A motor pinion with 17 teeth of module 1, 14 mm wide, drives this wheel, which makes the first reduction of about 5.5:1 in a robot gearbox at a centre distance of 55 mm. The wheel sits on a shaft seat ground to 19.03 mm, against a collar of 21.5 mm diameter; taking the collar's face as datum, the pinion's teeth run from 1 mm beyond it to 13 mm before it, and the next bearing begins 15 mm before it. The shaft carries a 5 × 10 mm key that stands 2 mm proud, the peak torque is 46 N·m either way at up to about 760 rpm in oil, and we need 3,000 a year.

The centre distance fixes the count: 2 × 55 / 1 − 17 = 93 teeth, a ratio of 5.47:1. I make the wheel 12 mm wide, so it stays inside the pinion's 14 mm with 1 mm to spare at each end.

At 46 N·m the teeth carry 46 / 0.0465 = 990 N. That bends them with about 990 / (12 × 1 × 0.45) = 183 MPa, which case-hardened 16MnCr5 takes in both directions. The blank is a plain turned disc, broached, hobbed and hardened, and the bore is ground last so that it runs true to the teeth.

The bore is 19.00 mm, which gives 0.03 mm of shrink on the seat. The keyway is 5 mm wide and 2.2 mm deep, leaving 0.2 mm above the key, so the key can bear only on its sides and does not push the wheel off centre. The shrink drives the wheel: it presses with about 158 MPa on 623 mm², which at a friction of 0.12 holds 158 × 623 × 0.12 × 0.0095 = 112 N·m against the peak of 46. The key is only a reserve, and the shrink must not be eased: alone, the 5 mm of straight flank between the key's round ends would bear 46 / 0.0095 / (5 × 2) = 484 MPa, too much for a key of C45.

The part in CadQuery (millimetres):

```python
"""Large first wheel.

z = 0 is the face of the next bearing, and z runs toward the collar, whose face is at z = 15.
"""

import math
import cadquery as cq

CHAMFER = 0.3
PLAY = {2.5: 0.1, 1.5: 0.06, 1: 0.05, 0.8: 0.05, 2: 0.03}  # backlash by module: spur gears on fixed centres, and last the mitre gears, which are set by shims
KEY_DEPTH = {2: 1.2, 4: 2.5, 5: 3, 8: 4}  # DIN 6885: depth in the shaft
KEY_HEIGHT = {2: 2, 4: 4, 5: 5, 8: 7}


def polar(radius, angle):
    return radius * math.cos(math.radians(angle)), radius * math.sin(math.radians(angle))


def tip_d(module, teeth):
    return module * (teeth + 2)


def flank(module, teeth, steps=5):
    """The involute from its foot to the tip, each point as radius and half the tooth's angle there."""
    pitch_r, pressure = module * teeth / 2, math.radians(20)
    base_r, root_r, tip_r = pitch_r * math.cos(pressure), pitch_r - 1.25 * module, pitch_r + module
    foot_r, thickness, points = max(base_r, root_r), (math.pi * module - PLAY[module]) / 2, []
    for k in range(steps + 1):
        r = foot_r + (k / steps) ** 1.5 * (tip_r - foot_r)
        roll = math.acos(min(base_r / r, 1))
        points.append((r, math.degrees(thickness / (2 * pitch_r) + math.tan(pressure) - pressure - math.tan(roll) + roll)))
    return points


def toothed(module, teeth, length):
    """A bar with involute teeth; one tooth points along +x."""
    points = flank(module, teeth)
    step = 360 / teeth
    outline = cq.Workplane("XY").moveTo(*polar(points[0][0], -points[0][1]))
    for k in range(teeth):
        rising, falling = ([polar(r, k * step + way * half) for r, half in points] for way in (-1, 1))
        if k:
            outline = outline.lineTo(*rising[0])
        outline = (
            outline.spline(rising[1:], includeCurrent=True)
            .lineTo(*falling[-1])
            .spline(falling[-2::-1], includeCurrent=True)
        )
    return outline.close().extrude(length)


def keyway_top(key, d):
    return d / 2 - KEY_DEPTH[key[0]] + KEY_HEIGHT[key[0]] + 0.2


module, teeth, z0, z1 = 1, 93, 3, 15
bore = 19
key = (5, 10)

# The outer chamfers run on 1 mm past the tips of the teeth
bore_r, tip_r = bore / 2, tip_d(module, teeth) / 2
blank = (
    cq.Workplane("XZ")
    .polyline([
        (bore_r, z0 + CHAMFER),
        (bore_r + CHAMFER, z0),
        (tip_r - CHAMFER, z0),
        (tip_r + 1, z0 + CHAMFER + 1),
        (tip_r + 1, z1 - CHAMFER - 1),
        (tip_r - CHAMFER, z1),
        (bore_r + CHAMFER, z1),
        (bore_r, z1 - CHAMFER),
    ])
    .close()
    .revolve(360, (0, 0, 0), (0, 1, 0))
)

keyway = cq.Workplane("XY").box(keyway_top(key, bore), key[0], 400, centered=(False, True, True))

result = blank.intersect(toothed(module, teeth, z1 + 1)).cut(keyway)
```
